The sheet skin of a robot stand has an upright gap in front of its column and another behind it, each to be closed by one of these parts; that makes 600 a year. The gap runs from the floor plate up to the underside of the top sheet, 1,186 mm higher.

Measured from the gap's middle, the neighbouring panels end at 109 mm to either side in edges folded 18 mm inward. A sponge strip, 4.5 mm thick and 12 mm wide, goes into each seam after coating, starting 2.5 mm below the surface, and must be squeezed to 3 mm. The column's face is 50 mm behind the skin. On the column, right under the top sheet, lies a top plate 25 mm thick, whose edges are only 20 mm behind the skin. The part carries no load but its own and an occasional knock.

A sponge strip needs two flat walls to be squeezed between, and the bare edge of a 2 mm sheet offers none. The part is therefore a shallow channel: a 212 mm wide face with both long edges folded inward by 18 mm. This leaves a 3 mm seam on each side. The folds match the neighbours' depth, reach past the sponge's inner edge at 14.5 mm, and stay 32 mm clear of the column. The top plate leaves them only 2 mm, so they can't be made deeper. They also stiffen the tall face against knocks.

DC01 sheet, 2 mm thick, folds easily at an inside radius of 3 mm and welds to the floor plate and the top sheet. The blank is a plain laser-cut rectangle without holes. Because the channel is symmetrical, the same part serves front and back. It is powder-coated once the stand is welded.

CAD program (OpenSCAD, mm):

```openscad
// Column strip.

$fn = 96;

SHEET = 2;
SHEET_BEND = 3;
STAND_HEIGHT = 1200;
STAND_STRIP = 212;
STAND_STRIP_RETURN = 18;
FLOOR_T = 12;
DECK = STAND_HEIGHT - SHEET;  // the underside of the top sheet
PANEL_HEIGHT = DECK - FLOOR_T;
width = STAND_STRIP;
leg = STAND_STRIP_RETURN;
radius = SHEET_BEND;

module rounded_rectangle(x, y, r) {
    offset(r = r)
        square([x - 2 * r, y - 2 * r], center = true);
}

module channel() {
    linear_extrude(height = PANEL_HEIGHT)
        translate([0, leg])
            difference() {
                rounded_rectangle(width, 2 * leg, radius + SHEET);
                rounded_rectangle(width - 2 * SHEET, 2 * (leg - SHEET), radius);
                translate([-width, 0])
                    square([2 * width, 2 * leg]);
            }
}

channel();
```
